This part closes the electronics tub of a robotic mower and carries battery, keypad and floating shell. Millimetres; x forward from the rear axle, y left, z up from the lawn.
- Tub rim at z 150, through (−128, ±82), (−108, ±102), (310, ±102), (338, ±74), with a gasket to squeeze. Screw holes: x −80, 70, 170, 280 at y ±111.5; x −137.5, 347.5 at y ±48.
- Keys at y ±13, ±39: 18 round at x 182, 11 x 18 at x 207. Five 6 mm lamps at x 228, 19 apart.
- Height shaft, 20 diameter, at (120, 0), up to z 213: seal it with a 2 mm O-ring and stop its knob at ±150°.
- Battery port at (−41, 0), O-ring 25 x 2.
- 3.5 mm screws hold the battery socket at x −112, −34, y ±35, and the battery hood at x −80, −32, y ±49.
- M12 console connector at (−108, −60), M12 vent at (15, 45), 16 mm main switch at (−108, 60).
- Two boards hang below on 2.9 mm screws: the sensor board, top at z 151.6, by x 291, 321, y ±55; the keypad board, top at z 188.2, by x 171, 233, y ±55.5.
- Two 6 mm guide rods at (120, ±52) end at z 196 and need their tops held. A spring washer, 21 x 37, lies on the height shaft's shoulder at z 191 and needs 2.2 mm of room.
- The shell's sockets on the rear posts reach in to y ±74.5; they slide 5 mm fore and aft and need a guide on that side.
- Shell posts stand at (−70, ±86, 198) and (255, ±86, 168), screws ±17 in x.
- A rubber ring, 32 across and 10 high, at (316, 0) takes 80 N bumps.
- IP24, full sun; 40,000 a year.

The deck is a large weatherproof cover with many seats at set places, so one moulding in ASA carries them all. Walls are 3.5 mm, with 2.2 mm ribs below.

The main surface lies at z 168, which suits the front posts. A panel rises to z 200 round keys and shaft, and two pedestals lift the rear posts to 198. A 3 mm flange presses on the gasket, with an ear at each of the twelve screws, and a lip reaches 3 mm into the tub to locate it.

The shaft's collar and the battery port each have an O-ring gland with a 19° lead-in, so the ring isn't cut on entry. An arc on the panel stops the knob at both ends, and 17 sunk marks form its scale. The key and lamp openings leave 0.3 mm all round. A ribless round fence, 10 mm high, holds the rubber ring and takes its load into the deck.

The part in CadQuery (millimetres):

```python
"""Deck."""

import math
import cadquery as cq

CUT_X = 120
CUT_TRAVEL = 20
LEAD = 48
SLEEVE_TOP = 191
ROD_Y = 52
WASHER_ROOM = 2.2
COLLAR_TOP = 206
KNOB_LUG = (22, 38)
KNOB_TURN = 360 * CUT_TRAVEL / LEAD
CHASSIS_WALL = 3.5
SPLIT_Z = 150
DECK_Z = 168
PANEL_Z = 200
CHASSIS = [(-128, -82, 14), (-108, -102, 14), (310, -102, 16), (338, -74, 16), (338, 74, 16), (310, 102, 16), (-108, 102, 14), (-128, 82, 14)]
DECK_SCREWS = [(x, s * 111.5) for x in (-80, 70, 170, 280) for s in (-1, 1)] + [(x, s * 48) for x in (-137.5, 347.5) for s in (-1, 1)]
POSTS = [(x, s * 86, z) for x, z in ((-70, 198), (255, DECK_Z)) for s in (-1, 1)]
POST_H = 28
POST_EARS = 17
POST_COLLAR = 2.5
FENCE_X = 316
GUIDE_Y = 74.15
BUFFER_D = 32.2
BUFFER_H = 10
KEY_Y, ROUND_KEY_X, SQUARE_KEY_X, LAMP_X, LAMP_Y = (-39, -13, 13, 39), 182, 207, 228, (-38, -19, 0, 19, 38)
KEY_D, KEY_W, KEY_L, LAMP_D, KEY_GAP = 18, 11, 18, 6, 0.3
BOARD_T = 1.6
NOSE_Z = 150
KEYS_Z = 186.6
NOSE_SCREWS = [(x, y) for x in (291, 321) for y in (-55, 55)]
KEYS_SCREWS = [(x, y) for x in (171, 233) for y in (-55.5, 55.5)]
BAY_SCREWS = [(x, y) for x in (-112, -34) for y in (-35, 35)]
BAY_PORT = -41
PLUG_AT = (-108, -60)
VENT_AT = (15, 45)
SWITCH_AT = (-108, 60)
SWITCH_D = 16
HOOD_SCREWS = [(x, s * 49) for x in (-80, -32) for s in (-1, 1)]
BOSS = {4.2: (8.4, 3.3, 4.6), 3.5: (7.2, 2.8, 3.9), 2.9: (6.2, 2.3, 3.2)}
CHASSIS_COVE = 1.8
ROOT = 0.8
SMALL_ROOT = 0.6
GROOVE_COVE = 0.4
GLAND, KNOB_GLAND, LEAD_IN, LEAD_IN_ANGLE = 2.7, 3.3, 1.8, 19
SIDES = (-1, 1)


def tan(degrees):
    return math.tan(math.radians(degrees))


def polar(r, degrees, about=(0, 0)):
    return about[0] + r * math.cos(math.radians(degrees)), about[1] + r * math.sin(math.radians(degrees))


def rect(x0, x1, y0, y1, r=0):
    return [(x0, y0, r), (x1, y0, r), (x1, y1, r), (x0, y1, r)]


def bar(a, b, width):
    """The outline of a rib from a to b."""
    a, b = cq.Vector(*a), cq.Vector(*b)
    side = (b - a).normalized().cross(cq.Vector(0, 0, width / 2))
    return [p.toTuple()[:2] for p in (a + side, b + side, b - side, a - side)]


def outline(points, z=0, grow=0, plane="XY"):
    """A closed sketch through corners (u, v) or (u, v, radius), offset outward by grow."""
    if sum(a[0] * b[1] - a[1] * b[0] for a, b in zip(points, points[1:] + points[:1])) < 0:
        points = points[::-1]
    corners = []
    for a, p, b in zip(points[-1:] + points, points, points[1:] + points[:1]):
        u = cq.Vector(p[0] - a[0], p[1] - a[1]).normalized()
        v = cq.Vector(b[0] - p[0], b[1] - p[1]).normalized()
        turn = math.atan2(u.cross(v).z, u.dot(v))
        at = cq.Vector(p[0], p[1]) + cq.Vector(u.y + v.y, -u.x - v.x) * (grow / (1 + u.dot(v)))
        if len(p) > 2 and p[2]:
            r = max(p[2] + math.copysign(1, turn) * grow, 0.3)
            run = r * math.tan(abs(turn) / 2)
            corners.append((at - u * run, at + (v - u).normalized() * (r * (1 / math.cos(turn / 2) - 1)), at + v * run))
        else:
            corners.append((at,))
    sketch = cq.Workplane(plane, origin=(0, 0, z)).moveTo(corners[0][0].x, corners[0][0].y)
    for this, following in zip(corners, corners[1:] + corners[:1]):
        if len(this) == 3:
            sketch = sketch.threePointArc(this[1].toTuple()[:2], this[2].toTuple()[:2])
        sketch = sketch.lineTo(following[0].x, following[0].y)
    return sketch.close()


def ruled(first, last):
    """A straight loft between two like sketches, with true planes for its flat sides."""
    faces = []
    for face in cq.Solid.makeLoft([first.val(), last.val()], True).Faces():
        if face.geomType() == "BSPLINE" and all(e.Length() - (e.endPoint() - e.startPoint()).Length < 1e-6 for e in face.Edges()):
            a, b, c, d = sorted((v.Center() for v in face.Vertices()), key=lambda p: p.z)
            if (b - a).dot(d - c) > 0:
                c, d = d, c
            face = cq.Face.makeFromWires(cq.Wire.makePolygon([a, b, c, d], close=True))
        faces.append(face)
    return cq.Solid.makeSolid(cq.Shell.makeShell(faces))


def pad(points, z0, z1, draft=1.0, grow=0):
    """A sketch at z0, extruded to z1 and narrowing on the way by the draft."""
    if draft:
        return ruled(outline(points, z0, grow), outline(points, z1, grow - abs(z1 - z0) * tan(draft)))
    return outline(points, z0, grow).extrude(z1 - z0).val()


def turned(profile, at=(0, 0)):
    """A profile (r, z), revolved about the upright through at."""
    return outline(profile, plane="XZ").revolve(360, (0, 0, 0), (0, 1, 0)).translate((at[0], at[1], 0)).val()


def peg(at, d, z0, z1, draft=0.0):
    """A round feature of diameter d at z0, narrowing to z1 by the draft."""
    return turned([(0, z0), (d / 2, z0), (d / 2 - abs(z1 - z0) * tan(draft), z1), (0, z1)], at)


def tube(at, bore, d, z0, z1, draft=0.0):
    """A tube whose wall is as given at its free end z0 and thickens toward its root z1."""
    more = abs(z1 - z0) * tan(draft)
    return turned([(bore / 2, z0), (d / 2, z0), (d / 2 + more, z1), (bore / 2 - more, z1)], at)


def boss(at, size, mouth, root):
    return peg(at, BOSS[size][0], mouth, root, -0.7)


def pilot(at, size, mouth, floor):
    """The cored hole of a thread-forming screw, with its lead-in."""
    r, way = BOSS[size][1] / 2, math.copysign(1, floor - mouth)
    return turned([(0, mouth - way), (r + 0.5, mouth - way), (r + 0.5, mouth), (r, mouth + way * 0.5), (r - abs(floor - mouth) * tan(0.6), floor), (0, floor)], at)


def hole(at, size, z0, z1):
    return peg(at, BOSS[size][2], z0, z1)


def group(solids):
    """Several solids on one workplane, to be added or cut together."""
    return cq.Workplane("XY").newObject(solids)


def inside_corners(body, where=lambda at: True):
    """The edges along which two faces of a body meet in a sharp inside corner; where picks among them by their middles."""
    solid, found = body.val(), []
    for edge in solid.Edges():
        at = edge.positionAt(0.5)
        if not where(at):
            continue
        faces = edge.ancestors(solid, "Face").Faces()
        if len(faces) != 2:
            continue
        m, n = (f.normalAt(at).normalized() for f in faces)
        if m.cross(n).Length > 0.6:
            # at an inside corner the first face lies on the outer side of the second
            beside = at + (n - m * m.dot(n)).normalized() * 0.01
            if faces[0].distance(cq.Vertex.makeVertex(*beside.toTuple())) < 0.005:
                found.append(edge)
    return found


def gland(r, mouth, depth=LEAD_IN + GLAND, lead_in=LEAD_IN):
    """The wall of an O-ring's bore from its floor to past its mouth, with the lead-in, as (r, z)."""
    wide = r + lead_in * tan(LEAD_IN_ANGLE)
    return [(r - 0.03, mouth - depth, GROOVE_COVE), (r, mouth - lead_in, 2), (wide, mouth), (wide + tan(LEAD_IN_ANGLE), mouth + 1), (0, mouth + 1)]


def at_each_screw(solid):
    """Copies of a solid whose x points outward, at the deck's screws."""
    return [solid.moved(cq.Location((x, y, 0), (0, 0, 1), math.copysign(90, y) if abs(y) > 100 else 90 - math.copysign(90, x))) for x, y in DECK_SCREWS]


def sector(at, first, last, z0, z1):
    return pad([at, polar(45, first, at), polar(45, last, at)], z0, z1, 0)


def deck_body(wall):
    """The low deck, the raised panel and the rear posts' pedestals."""
    def tier(plan, top, foot, edge, grow=0):
        block = cq.Workplane(obj=pad(plan, top - wall, foot, -2, grow - wall))
        return block.faces(">Z").edges().fillet(edge + (CHASSIS_COVE - edge) * wall / CHASSIS_WALL)

    tiers = [tier(rect(54, 244, -69, 69, 9), PANEL_Z, DECK_Z - 8, CHASSIS_WALL)]
    tiers += [tier(rect(x - 23, x + 23, math.copysign(GUIDE_Y - 4, y), y + math.copysign(10.5, y), 6), z, DECK_Z - 8, 1) for x, y, z in POSTS if z > DECK_Z]
    body = tier(CHASSIS, DECK_Z, SPLIT_Z - 2 * wall, CHASSIS_WALL, -2.6).union(group([t.val() for t in tiers]))
    return body.newObject(inside_corners(body)).fillet(CHASSIS_COVE)


def keys(z0, z1, grow=0.0, draft=0):
    """Four round keys, four oblong ones and five lamps."""
    return ([peg((ROUND_KEY_X, y), KEY_D + 2 * grow, z0, z1, draft) for y in KEY_Y]
            + [pad(rect(SQUARE_KEY_X - KEY_W / 2, SQUARE_KEY_X + KEY_W / 2, y - KEY_L / 2, y + KEY_L / 2, 2), z0, z1, draft, grow) for y in KEY_Y]
            + [peg((LAMP_X, y), LAMP_D + 2 * grow, z0, z1, draft) for y in LAMP_Y])


def make_deck():
    knob, low, high = (CUT_X, 0), DECK_Z - CHASSIS_WALL, PANEL_Z - CHASSIS_WALL
    ears = [((x + s * POST_EARS, y), z) for x, y, z in POSTS for s in SIDES]
    tapped = [(p, z + POST_COLLAR, z) for p, z in ears] + [(p, DECK_Z, DECK_Z) for p in BAY_SCREWS + HOOD_SCREWS]
    stop = tube(knob, 40, 47.6, PANEL_Z + 4.6, PANEL_Z - 1, 1).intersect(sector(knob, KNOB_LUG[1] + KNOB_TURN, KNOB_LUG[0] + 360 - KNOB_TURN, PANEL_Z - 2, PANEL_Z + 5))

    part = deck_body(0)
    part = part.union(group([pad(CHASSIS, SPLIT_Z, SPLIT_Z + 3, 0, 6.2), pad(CHASSIS, SPLIT_Z + 1, SPLIT_Z - 3, 2, -0.2 - CHASSIS_WALL)]))
    part = part.newObject(inside_corners(part, lambda at: at.z > SPLIT_Z + 1)).fillet(CHASSIS_COVE)
    part = part.newObject(inside_corners(part)).fillet(SMALL_ROOT)

    slope = cq.Workplane(cq.Plane((2.5, 0, SPLIT_Z + 4), (0, 1, 0), (0.6, 0, 1))).rect(60, 60).extrude(30).val()
    cheeks = [pad(rect(-14, 3, s * 4.8, s * 6.9), SPLIT_Z + 2, DECK_Z - 3, 0.6).cut(slope) for s in SIDES]
    part = part.union(group(at_each_screw(pad([(-6, -8.2), (5.5, -8.2, 2), (5.5, 8.2, 2), (-6, 8.2)], SPLIT_Z, SPLIT_Z + 3, 0).fuse(*cheeks))))
    part = part.newObject([e for e in inside_corners(part, lambda at: at.z > SPLIT_Z + 2) if e.Length() > 2.3]).fillet(SMALL_ROOT)  # along the cheeks

    part = part.cut(deck_body(CHASSIS_WALL))
    part = part.union(group([pad(bar((x, s * 73), (x, s * 98), 2.2), low + 1, low - 8, 0.6) for x in (30, 90, 150, 210) for s in SIDES]
                            + [pad(bar((x, -98), (x, 98), 2.2), low + 1, low - 8, 0.6) for x in (-20, 262)]))
    part = part.newObject(inside_corners(part, lambda at: at.z > SPLIT_Z + 4 and abs(at.y) < 98 and -124 < at.x < 334)).fillet(ROOT)

    part = part.union(group(
        [boss(p, 3.5, z - 10.5, z - 2) for p, _, z in tapped]
        + [peg(p, 5.6, z - 1, z + POST_COLLAR, 1) for p, z in ears]
        + [boss(p, 2.9, NOSE_Z + BOARD_T, low + 1) for p in NOSE_SCREWS]
        + [boss(p, 2.9, KEYS_Z + BOARD_T, high + 1) for p in KEYS_SCREWS]
        + [turned([(3.7, high - 3.5), (5.2, high - 3.5), (5.3, high + 1), (3.08, high + 1), (3.12, high - 2.7)], (CUT_X, s * ROD_Y)) for s in SIDES]
        + [tube(knob, 30, 34, SLEEVE_TOP + WASHER_ROOM, high + 1, 1), peg((BAY_PORT, 0), 33.6, low - 3.5, low + 1, -1)]))
    part = part.union(group([peg(knob, 26.6, COLLAR_TOP, PANEL_Z - 1, -1), stop, tube((FENCE_X, 0), BUFFER_D - 0.1, BUFFER_D + 4.8, DECK_Z + BUFFER_H, DECK_Z - 2.5, 0.6)]))
    part = part.union(group([pad(rect(x - 10, x + 10, math.copysign(GUIDE_Y - 2.4, y), math.copysign(GUIDE_Y, y)), z + POST_H - 3, z - 1, -0.6) for x, y, z in POSTS[:2]]))  # the shell's rear sockets slide along the outside of these
    part = part.newObject([e for e in inside_corners(part) if e.geomType() == "CIRCLE" and e.IsClosed()]).fillet(SMALL_ROOT)  # round the bosses and collars

    part = part.cut(group(
        [pilot(p, 3.5, mouth, z - 8.5) for p, mouth, z in tapped]
        + [pilot(p, 2.9, NOSE_Z + BOARD_T, low) for p in NOSE_SCREWS]
        + [pilot(p, 2.9, KEYS_Z + BOARD_T, high + 0.5) for p in KEYS_SCREWS]
        + [hole(p, 4.2, SPLIT_Z - 1, SPLIT_Z + 4) for p in DECK_SCREWS]
        + [peg(p, d + 0.2, low - 1, DECK_Z + 1) for p, d in ((PLUG_AT, 12), (VENT_AT, 12), (SWITCH_AT, SWITCH_D))]
        + [turned([(0, low - 5), (12.9, low - 5), (12.9, DECK_Z - LEAD_IN - GLAND), *gland(14.3, DECK_Z)], (BAY_PORT, 0))]
        + keys(high - 1, PANEL_Z + 1, KEY_GAP)
        + [turned([(0, high - 1), (10.6, high - 1), (10.2, high + 1.5), (10.25, COLLAR_TOP - KNOB_GLAND), *gland(11.6, COLLAR_TOP, KNOB_GLAND, 1.3)], knob)]))
    ticks = [bar(polar(30, k * KNOB_TURN / 8, knob), polar(34 if k % 2 else 37, k * KNOB_TURN / 8, knob), 1.4) for k in range(-8, 9)]  # one for each 2.5 mm of cutting height
    return part.cut(group([pad(t, PANEL_Z - 0.4, PANEL_Z + 1, 0) for t in ticks]))


result = make_deck()
```
